This part is the core of a round surgical lamp head and ties its layers together on the head's axis. Heights are from the LED carrier's upper face, taken as zero: the 2 mm carrier lies below it, with a 37 mm hole and four 4.5 mm holes on a 34 mm square. A frame lies 29 mm above, with a 15 mm hole and four 4.5 mm holes on a 21 × 15 mm rectangle. The 3 mm window, with a 27 mm hole, has its inner face 50.5 mm below, and a handle boss closes on its outer face, with a recess 32 mm wide and 1.6 mm deep. The handle post starts 63.5 mm below, has an M8 thread 16 mm deep, and can be screwed on only from above. A hand pulls with 55 N, up to 119 mm below the part's lower end. 1,000 a year.

All these layers share one axis, so the column is a single turning in 6061 aluminium, machined from each end up to a flange. The 60 mm flange, 10 mm thick, seats the carrier, with four M4 threads. The 36 mm body passes the carrier's hole, and its top end has four M4 threads for the frame.

At the bottom a 26 mm nose goes through the window and lands in the boss's recess. The shoulder above it backs the window. The handle's pull is meant to go metal to metal, with the plastic window left unclamped. With a plain 3 mm window there is no play for that. The nose is 4.6 mm long, exactly the window's 3 mm plus the recess's 1.6 mm, so a plain window of 3.1 mm would be pinched between shoulder and boss before the nose lands. Before this is made, the window must therefore be faced down to 2.8 to 2.9 mm round its hole, on the inner side and 40 mm wide. That clears the 36 mm shoulder and leaves 0.1 to 0.2 mm of play. It also keeps 0.2 to 0.3 mm of squeeze on the 2 mm seal ring that lies round the nose in the recess. A nose of 4.8 mm would give play without facing, but sheet can be 5% thin, and a window of 2.85 mm would leave the ring only 0.05 mm.

An M8 screw drops down a 15 mm bore to a floor 42 mm below the carrier's seat, then through a 9 mm hole into the post. A 35 mm screw gets 13.5 mm of thread. The hand's 55 N × 119 mm = 6.5 N m is small for an M8 clamped on a 26 mm face.

CAD program (CadQuery, mm):

```python
"""Handle column. z = 0 is the head's pivot axis, 8 mm above the LED carrier's upper face."""

from math import radians, tan
import cadquery as cq

EDGE = 0.5  # chamfer on turned edges
PITCH = {3: 0.5, 4: 0.7, 5: 0.8, 6: 1, 8: 1.25, 10: 1.5, 12: 1.75, 16: 1.5, 18: 1.5}
SLEEVE_D = 42
RIM_FACE = -65.5
RIM_WALL = 3
WINDOW_T = 3  # still to be faced to 2.8 to 2.9 round its hole, so that the nose lands first
SEAL_T = 1
WINDOW_Z = RIM_FACE + RIM_WALL + SEAL_T
COLUMN_D, COLUMN_FLANGE, COLUMN_NOSE, COLUMN_BORE = 36, (60, 10), 26, (15, -50)
COLUMN_SCREWS = [(x, y) for x in (-10.5, 10.5) for y in (-7.5, 7.5)]
CARRIER_SCREWS = [(x, y) for x in (-17, 17) for y in (-17, 17)]
CARRIER_Z = -8
BOSS_RECESS = (32, 1.6)
POST_CLEARANCE = 9
FRAME_Z = SLEEVE_D / 2


def point(d):
    """Length of a 118 degree drill's point."""
    return d / 2 / tan(radians(59))


def tapped(d, depth):
    """Cutter for a tapped hole, mouth at the origin. A thread stands at its major diameter, over two pitches of tap hole."""
    drill_d, drill_depth = d - PITCH[d], depth + 2 * PITCH[d]
    return (
        cq.Workplane("XZ")
        .polyline([
            (0, 0),
            (d / 2, 0),
            (d / 2, -depth),
            (drill_d / 2, -depth),
            (drill_d / 2, -drill_depth),
            (0, -drill_depth - point(drill_d)),
        ])
        .close()
        .revolve(360, (0, 0, 0), (0, 1, 0))
        .val()
    )


COLUMN_END = WINDOW_Z - BOSS_RECESS[1]

flange, shoulder = CARRIER_Z + COLUMN_FLANGE[1], WINDOW_Z + WINDOW_T

column = (
    cq.Workplane("XY", origin=(0, 0, shoulder))
    .circle(COLUMN_D / 2)
    .extrude(FRAME_Z - shoulder)
    .faces("<Z")
    .edges()
    .chamfer(EDGE)
)
collar = (
    cq.Workplane("XY", origin=(0, 0, CARRIER_Z))
    .circle(COLUMN_FLANGE[0] / 2)
    .extrude(COLUMN_FLANGE[1])
    .faces("<Z or >Z")
    .edges()
    .chamfer(EDGE)
)
nose = (
    cq.Workplane("XY", origin=(0, 0, COLUMN_END))
    .circle(COLUMN_NOSE / 2)
    .extrude(shoulder - COLUMN_END)
)

# Stepped bore, then the edges of both end faces
body = (
    column.union(collar)
    .union(nose)
    .copyWorkplane(cq.Workplane("XY", origin=(0, 0, FRAME_Z)))
    .cboreHole(POST_CLEARANCE, COLUMN_BORE[0], FRAME_Z - COLUMN_BORE[1])
    .faces("<Z or >Z")
    .edges()
    .chamfer(EDGE)
)

# Carrier screws, threaded right through the flange
body = (
    body.copyWorkplane(cq.Workplane("XY", origin=(0, 0, flange)))
    .pushPoints(CARRIER_SCREWS)
    .hole(4)
)

# Column screws, blind from the frame end
screw = tapped(4, 10)
column_holes = (
    cq.Workplane("XY", origin=(0, 0, FRAME_Z))
    .pushPoints(COLUMN_SCREWS)
    .eachpoint(lambda loc: screw.moved(loc))
)

result = body.cut(column_holes)
```
